Two soft-cased lithium packs stand between the aluminium side plates of an unmanned helicopter. The plates are 70 mm apart and the packs 58 mm wide, centred. Screw heads stand out of the plates' inner faces, and vibration would drive them into the packs. Design the piece that prevents this; one shape must serve both plates.

Datum: the bay's lower rear corner, x forward, z up. Cross bars bound the bay at x = 0 and 144; the floor's bars end at z = 0 and the plate at about z = 124.

- Heads 5.7 mm across, 1.65 high: x 16 and 88, z 64 and 100.
- Heads 7.6 mm across, 2.2 high: (123, 109), (102, 68), (132, 68).
- A strap, 20 wide, 36 tall and 1 thick, centred at (54, 78).
- A window in the plate, x 11 to 133, z 12 to 46, with a cut metal edge.

The packs must still lift straight out. 200 pieces a year.

The highest head is 2.2 mm, and there are 6 mm between plate and pack. A flat 3 mm sheet stands at least 0.8 mm proud of every head and leaves the pack 3 mm of room a side, so it can be lifted out without dragging. ABS does not conduct and has no hard edge. Cut by laser it needs no tool, and the openings cost next to nothing.

The sheet is 140 x 120 mm with 5 mm corners, which fits between the cross bars. Seven 9 mm holes clear all the heads, the larger by 0.7 mm all round. The strap gets an opening of 30 x 46 mm, 5 mm clear on every side.

Over the plate's window I cut a smaller one, 118 x 30 mm, so the plastic overhangs the metal edge by 2 mm and the pack can never rub on it. The outline is flat and carries every opening that either plate needs, so the same piece goes on both.

The model, in CadQuery:

```python
"""Bay liner. Taped inside a side frame, it stands proud of the screws' heads there, and keeps the packs off all metal.

Drawn in the helicopter's coordinates: the bay's lower rear corner lies at x = 111, y = 320, y runs up the plate, and z is the sheet's thickness."""

import cadquery as cq

PACK, PACK_X, PAD_T, LINER_T = (64, 58, 160), (149, 217), 4, 3  # the packs stand in a tray that is lined with sponge pads
TRAY_T = 2
TRAY_X, TRAY_HALF = sum(PACK_X) / 2, (PACK_X[1] - PACK_X[0] + PACK[0]) / 2 + PAD_T + TRAY_T
ESC_AT = (163, 402)
ESC_HOLES = (36, 18)
SERVO_PACK_AT = (165, 398)
ARMING_AT, PANEL_HOLES, ARMING_POST = (228, 388), (-15, 15), 33  # an arming socket outside the left plate, on two posts
SWITCH_AT, SWITCH_POST = (-190, 432), 42  # the master switch lies aft of the bay, so its posts get no holes here
STANDOFFS = {"front": [(-46, 487, 63, 4), (234, 429, 51, 4), (-152, 325, 52, 2.5)], "rear": [(-300, 490, 33, 4), (-228, 490, 46, 4), (-271, 434, 42, 4)]}


def rounded_plate(xa, ya, xb, yb, r):
    return (
        cq.Workplane("XY", origin=(xa, ya, 0))
        .rect(xb - xa, yb - ya, centered=False)
        .extrude(LINER_T)
        .edges("|Z")
        .fillet(r)
    )


def four(x, y):
    return [(i * x, j * y) for i in (-1, 1) for j in (-1, 1)]


def panel_posts():
    """The standoffs under the arming socket and the master switch."""
    return [(at[0] + x, at[1], length, 4) for at, length in ((ARMING_AT, ARMING_POST), (SWITCH_AT, SWITCH_POST)) for x in PANEL_HOLES]


x0, x1, z0, z1 = TRAY_X - TRAY_HALF + TRAY_T, TRAY_X + TRAY_HALF - TRAY_T, 324, 444

strap = (
    cq.Workplane("XY", origin=(*SERVO_PACK_AT, 0))
    .rect(30, 46)
    .extrude(LINER_T)
    .edges("|Z")
    .fillet(5)
)  # for the servo battery's strap

hole_points = [(ESC_AT[0] + x, ESC_AT[1] + y) for x, y in four(*ESC_HOLES)]
hole_points += [post[:2] for post in STANDOFFS["front"] + panel_posts() if x0 < post[0] < x1]
holes = cq.Workplane("XY").pushPoints(hole_points).circle(4.5).extrude(LINER_T)

liner = (
    rounded_plate(x0, z0, x1, z1, 5)
    .cut(rounded_plate(124, 334, 242, 364, 5))
    .cut(strap)
    .cut(holes)
)

result = liner
```
